Two shafts carry a tilting cradle, one on each side; make them alike. Eight a year.

Measure from the shaft's inner end, which is flush with the end of the cradle's hub. The hub is 82 mm long, with a 12 mm keyway for an 80 mm key and an 8 mm cross pin at 65 mm. Two bearings are centred at 235 and 437 mm. On one side two clamped switch cams follow at 489 and 537 mm, and a sprocket sits from 578 to 627 mm; it can be had with one or two 12 mm keyways. All bores are 40 mm. There is room out to 900 mm.

The cradle puts 6.3 kN on each hub. The chain pulls with up to 10 kN at 621 mm and gives 800 N m. The shaft is pushed in from outside, through the mounted bearings.

The worst section is at the outer bearing: 10 kN x 184 mm = 1.85 kN m from the chain. With its keyway a 40 mm shaft has 5,360 mm³, so bending gives 345 MPa, and torsion brings it to about 365. That calls for tempered 42CrMo4, which yields at about 750 MPa.

The shaft has one diameter throughout, as it must slide through both bearings. It is sawn from bright bar and ground to 39.95 mm, which gives an easy push fit.

One keyway, 12 mm wide and 5 mm deep, runs from end to end and serves hub and sprocket alike. At the sprocket, 800 N m means 40 kN at the key. On 3 x 48 mm of flank a single key would see 278 MPa, so a second, short keyway opposite halves that. The hub's longer key manages alone at 167 MPa.

An 8 mm hole at 65 mm takes the hub's pin. The length is 796 mm, with 169 mm standing out beyond the sprocket.

CAD program (CadQuery, mm):

```python
"""Trunnion shaft."""

import cadquery as cq

SHAFT_D, SHAFT_FIT, SHAFT_X, SHAFT_L = 40, 0.05, 284, 796
KEY = (12, 8, 50)
KEY_DEPTH = (5, 3.3)
SEAT_T = 18
HUB_PIN_D = 8
HUB_PIN_Z = 39
CHAIN_X = 905
SPROCKET_HUB = (85, 37)
TRAY_W = 584
HUB_X = TRAY_W / 2 + SEAT_T

TRUNNION_D = SHAFT_D - SHAFT_FIT
KEY_FLOOR = SHAFT_D / 2 - KEY_DEPTH[0]
SPROCKET_KEY_X = CHAIN_X - SPROCKET_HUB[1] / 2

shaft = cq.Workplane("XY").circle(TRUNNION_D / 2).extrude(SHAFT_L).edges("%CIRCLE").chamfer(1)

keyway = cq.Workplane("XY", origin=(KEY_FLOOR, 0, 0)).box(
    SHAFT_D - KEY_FLOOR, KEY[0], SHAFT_L, centered=(False, True, False)
)

# for the sprocket's second key
sprocket_keyway = (
    cq.Workplane("YZ", origin=(-KEY_FLOOR, 0, 0))
    .center(0, SPROCKET_KEY_X - SHAFT_X)
    .slot2D(KEY[2] + KEY[0], KEY[0], 90)
    .extrude(-KEY[1])
)

pin_hole = (
    cq.Workplane("XZ", origin=(0, SHAFT_D / 2, HUB_X + HUB_PIN_Z - SHAFT_X))
    .circle(HUB_PIN_D / 2)
    .extrude(SHAFT_D)
)

result = shaft.cut(keyway).cut(sprocket_keyway).cut(pin_hole)
```
